Machine setters need to adjust how softly an air cylinder lands. This piece throttles the trapped air. Positions are along its axis from the cover's face, inward positive.

- A 1.5 mm orifice starts at +9.5.
- The holder has an M4 x 0.5 thread from -3 to +1, then a smooth 4.1 mm bore to +7.5. An O-ring 2.5 x 1 must seal in that bore.
- A lock nut 2.2 mm high sits on the holder's outer end at -3.
- About two turns should take it from its normal setting to shut.
- It is put in from the holder's inner end and must not be able to leave at the front, even if turned too far.
- It is set with a small screwdriver.
- Dry air at 0.7 MPa, with short peaks, indoors.
- We need 2,000 a year.

Fine adjustment comes from a slim cone on a fine thread. The cone grows from 0.6 to 2.2 mm over 3 mm. At the normal setting it is 0.97 mm across in the orifice, which leaves about 1.0 mm² open. Moving it in by 0.99 mm, two turns, fills the 1.5 mm hole.

Behind the cone is a 4 mm land with a groove 2.5 mm in diameter and 1.5 mm wide. In the 4.1 mm bore the O-ring has a gap of 0.8 mm, a 20% squeeze. A relief of 3.3 mm diameter separates this land from the thread. The land is unthreaded, so after 1.4 mm of outward travel it meets the end of the holder's thread and stops.

The needle reaches 9 mm outside the cover, 3.8 mm past the lock nut, so its 0.6 mm slot is easy to reach. It is turned from 303 stainless, which cuts cleanly and needs no plating on the fine thread.

CAD program (build123d, mm):

```python
"""Cushion needle. Its z = 0 lies in the cover's face, with the needle two turns open; z runs outward, so the brief's inward positions are negative here. Its seal land keeps it from being screwed right out."""

from build123d import *

DOWN = (Align.CENTER, Align.CENTER, Align.MAX)
LEAD = 0.5  # chamfer of the slotted end
SMALL_DEPTH = 0.8  # gland depth for O-rings of 1 cord: 20% squeeze
M4_FINE = (4, 0.5, 3.5)
VALVE_BORE_D = 4.1
NEEDLE_OUT, NEEDLE_SLOT = 9, (0.6, 1)
NEEDLE_RELIEF, NEEDLE_GROOVE, NEEDLE_LAND_END = (3.3, -2.4, 1.1), (VALVE_BORE_D - 2 * SMALL_DEPTH, -4.9, 1.5), -5.9
NEEDLE_STEM_D, NEEDLE_CONE_AT, NEEDLE_TIP_D, NEEDLE_TIP = 2.2, -7.2, 0.6, -10.2


def turned(*points):
    """A body of revolution about z through (diameter, z) points."""
    with BuildPart(mode=Mode.PRIVATE) as part:
        with BuildSketch(Plane.XZ):
            Polygon(*[(d / 2, z) for d, z in points], align=None)
        revolve(axis=Axis.Z)
    return part.part


def ring(inner, outer, z, height):
    return turned((inner, z), (outer, z), (outer, z + height), (inner, z + height))


def groove(size):
    """The room of an outside groove, given as diameter, height and width."""
    d, z, width = size
    return ring(d, d + 10, z, width)


d = M4_FINE[0]
with BuildPart() as part:
    add(turned((0, NEEDLE_TIP), (NEEDLE_TIP_D, NEEDLE_TIP), (NEEDLE_STEM_D, NEEDLE_CONE_AT), (NEEDLE_STEM_D, NEEDLE_LAND_END), (d, NEEDLE_LAND_END),
               (d, NEEDLE_OUT - LEAD), (d - 2 * LEAD, NEEDLE_OUT), (0, NEEDLE_OUT)))
    add(groove(NEEDLE_RELIEF), mode=Mode.SUBTRACT)
    add(groove(NEEDLE_GROOVE), mode=Mode.SUBTRACT)
    with Locations((0, 0, NEEDLE_OUT)):
        Box(2 * d, *NEEDLE_SLOT, align=DOWN, mode=Mode.SUBTRACT)

result = part.part
```
